- Seals a removable encoder cover to the painted sheet wall of an electrical box, 1.9 mm thick.
- Cover flange: 152 x 180 mm, 6 mm corner radius, flat, 4 mm thick.
- Opening in the flange: 108 x 140 mm, 8 mm corner radius, on the same centre. It must stay free for moving parts.
- Eight M5 screws: at the corners and side middles of a 138 x 166 mm rectangle.
- Keeps out splashed mud, rain and dust; sees sun and some chain oil mist.
- The cover comes off a few times a season for chain tensioning, and the seal must stay with it.
- Twenty a year.

Twenty pieces a year don't pay for a mould or a cutting die, so the gasket is cut from sheet on a knife plotter. It follows the flange's edges exactly, as one closed ring with no joints to leak. The land is 22 mm wide at the sides and 20 mm at top and bottom, broad enough to be glued to the cover so that both come off together.

I choose 1.5 mm closed-cell chloroprene sponge. It stands sun and water, and bears oil better than EPDM. With solid EPDM, a squeeze to 1.25 mm, or 17%, would take up paint and slight waviness, but solid rubber this wide and thin, glued on one face, can hardly spread. It would need some 8 MPa on 12,000 mm², or 12 kN a screw, and an M5 screw gives about 4 kN. So it would yield less than 0.1 mm, not 0.25 mm, and could leak between the screws.

Sponge alone would let the thin wall be drawn in unevenly between screws. So the eight holes are 10.5 mm wide, each with a 1 mm thick M5 washer in it, glued to the cover. The washers stop the squeeze at 0.5 mm, so the screws can't draw the wall in, and the cover stands 1 mm off the wall. The sponge needs some 0.1 MPa for this, or 150 N a screw. 1.75 mm of it is left outside the holes and at least 7.75 mm inside them. It must not be cut by laser, which would free toxic hydrogen chloride from the chloroprene.

CAD program (CadQuery, mm):

```python
"""Cover gasket."""

import cadquery as cq

SEAL = 1.5  # chloroprene sponge: cut it by knife, never by laser
WASHER_HOLE = 10.5  # room for the 1 mm thick M5 washers that stop the squeeze
COVER = (116, 148)
COVER_WALL = 4
COVER_R = 8
COVER_FLANGE, COVER_SCREWS = (152, 180), (138, 166)

FLANGE_HOLES = [(i * COVER_SCREWS[0] / 2, j * COVER_SCREWS[1] / 2) for i in (-1, 0, 1) for j in (-1, 0, 1) if i or j]

cover_pocket = (
    cq.Workplane("XY")
    .rect(*[size - 2 * COVER_WALL for size in COVER])
    .extrude(SEAL)
    .edges("|Z")
    .fillet(COVER_R)
)

result = (
    cq.Workplane("XY")
    .rect(*COVER_FLANGE)
    .extrude(SEAL)
    .edges("|Z")
    .fillet(6)
    .faces(">Z")
    .workplane(origin=(0, 0, 0))
    .pushPoints(FLANGE_HOLES)
    .hole(WASHER_HOLE)
    .cut(cover_pocket)
)
```
